Close the top of a valve's terminal box to IP65, and let electricians see the neon lamp inside. Volume: 100,000 a year.

Datum: the centre of the box's rim, x lengthwise.

- **Rim:** a cross, 68 x 26.6 mm along x and 30 x 46 mm across, 4 mm wide. Its inner corners are scooped to R5.25 about (±20.25, ±15.75), for the valve's mounting screws; keep these clear.
- **Screws:** M3 x 8 into inserts at (±30.3, ±12.5), where the rim widens outward, and inward to R5.7 about each screw.
- **Ends:** conduit bosses rise at x = ±35. At the plus end a key, 2.6 mm wide, reaches in to x = 33.2.
- **Seal:** a 2 mm sponge gasket on the rim.
- **Above:** a 1 mm nameplate of the same outline. Its triangular window has corners (12.9, -3.2), (12.9, -10.6) and (20.2, -6.9), rounded R0.6; a second is turned 180°.
- **Lamp:** at (17, 0), 15.5 mm below the rim.

Live terminals lie underneath.

The lamp stands beside the window, so its light arrives at a slant and the lid has to be clear. It is injection moulded in flame-retardant polycarbonate, which also stands knocks over live terminals.

The lid follows the rim. It is 2.5 mm thick at its edge and screws, and 1.15 mm elsewhere. At 69 mm long it leaves 0.5 mm to each boss. A notch for the key means it fits only one way round.

Underneath, a 1 mm lip lands on the rim and leaves 1.35 mm for the 2 mm gasket. The squeeze is 32%, however hard the screws are turned. A 1.2 mm skirt drops inside the rim with 0.25 mm play. Lip and skirt form a groove that keeps the soft gasket in place.

The screws are 60.6 mm apart lengthwise, and the gasket pushes up between them. Two ribs, 52 mm long and 5 mm deep, stiffen that span.

Raised lenses, 0.8 mm high, fill the nameplate's windows with 0.2 mm play and stay just below its face.

The part in CadQuery (millimetres):

```python
"""Lid."""

import math

import cadquery as cq

BODY_L = 68
BODY_W = 46
END = BODY_L / 2
BOLT_X = 20.25
WING_L = 30
NECK_W = 26.6
BOX_WALL = 4
POST_INSIDE = 5.7
SCOOP_Y, SCOOP_R = 15.75, 5.25
LID_SCREW_X = 30.3
LID_SCREW_Y = 12.5
POST_R = 3.5
LID_SCREWS = [(i * LID_SCREW_X, j * LID_SCREW_Y) for i in (-1, 1) for j in (-1, 1)]
KEY_X, KEY_W = 33.2, 2.6
GASKET_SEAT = 1.35
LID_END, LID_T, LID_LIP = 34.5, 2.5, 1
SKIRT_T, SKIRT_H, SKIRT_PLAY = 1.2, 3, 0.25  # with the lip, it makes the gasket's groove
RIB_L, RIB_T, RIB_H, RIB_PITCH = 52, 1.3, 5, 5  # keep the lid down on its gasket between the screws
PLATE_T, SCREW_HOLE_D = 1, 3.3
WINDOW, WINDOW_R = [(12.9, -3.2), (12.9, -10.6), (20.2, -6.9)], 0.6


def box_plan(height, end, inset=0, post=0):
    """The box from above, or a line inside that: a cross whose corners are scooped out for the mounting screws."""
    wing_x, wing_y = WING_L / 2 - inset, BODY_W / 2 - inset
    neck_x, neck_y = end - inset, NECK_W / 2 - inset
    scoop_r = SCOOP_R + inset
    scoop_x = BOLT_X + math.sqrt(scoop_r**2 - (SCOOP_Y - neck_y) ** 2)

    # one quarter, mirrored twice
    quarter = (
        cq.Workplane("XY")
        .lineTo(neck_x, 0)
        .lineTo(neck_x, neck_y)
        .lineTo(scoop_x, neck_y)
        .threePointArc((BOLT_X, SCOOP_Y - scoop_r), (wing_x, SCOOP_Y))
        .lineTo(wing_x, wing_y)
        .lineTo(0, wing_y)
        .close()
        .extrude(height)
        .edges(cq.selectors.NearestToPointSelector((wing_x, wing_y, height / 2)))
        .fillet(1.2)
    )
    if post:
        quarter = quarter.cut(
            cq.Workplane("XY")
            .center(2 * LID_SCREW_X, LID_SCREW_Y)
            .slot2D(2 * LID_SCREW_X + 2 * post, 2 * post)
            .extrude(height)
        )
    else:
        quarter = quarter.edges(
            cq.selectors.NearestToPointSelector((scoop_x, neck_y, height / 2))
        ).fillet(1)
    return quarter.mirror("YZ", union=True).mirror("XZ", union=True)


def rim_inside(height, inset=0):
    return box_plan(height, END, BOX_WALL + inset, POST_INSIDE + inset)


def key_plan(height, play=0):
    return (
        cq.Workplane("XY")
        .center(KEY_X + 2, 0)
        .slot2D(4 + 2 * play, KEY_W + 2 * play)
        .extrude(height)
    )


def lid_plan(height):
    posts = cq.Workplane("XY").pushPoints(LID_SCREWS).circle(POST_R).extrude(height)
    holes = cq.Workplane("XY").pushPoints(LID_SCREWS).circle(SCREW_HOLE_D / 2).extrude(height)
    return box_plan(height, LID_END).union(posts).cut(holes).cut(key_plan(height, 0.2))


def gasket_seat(height):
    seat = box_plan(height, LID_END, LID_LIP, SCREW_HOLE_D / 2 + LID_LIP)
    return seat.cut(key_plan(height, 0.2))


def windows(height, play):
    window = (
        cq.Workplane("XY")
        .polyline(WINDOW)
        .close()
        .offset2D(-play)
        .extrude(height)
        .edges("|Z")
        .fillet(WINDOW_R - play)
    )
    return window.union(window.rotate((0, 0, 0), (0, 0, 1), 180))


lid = lid_plan(LID_T).cut(gasket_seat(GASKET_SEAT))

ribs = (
    cq.Workplane("XY")
    .pushPoints([(0, -RIB_PITCH / 2), (0, RIB_PITCH / 2)])
    .rect(RIB_L, RIB_T)
    .extrude(RIB_H, taper=1)
    .mirror("XY")
    .translate((0, 0, GASKET_SEAT))
)
lid = lid.union(ribs)

skirt = (
    rim_inside(SKIRT_H, SKIRT_PLAY)
    .cut(rim_inside(SKIRT_H, SKIRT_PLAY + SKIRT_T))
    .translate((0, 0, GASKET_SEAT - SKIRT_H))
)
lid = lid.union(skirt)

# lenses in the nameplate's windows
lid = lid.union(windows(PLATE_T - 0.2, 0.2).translate((0, 0, LID_T)))

result = lid
```
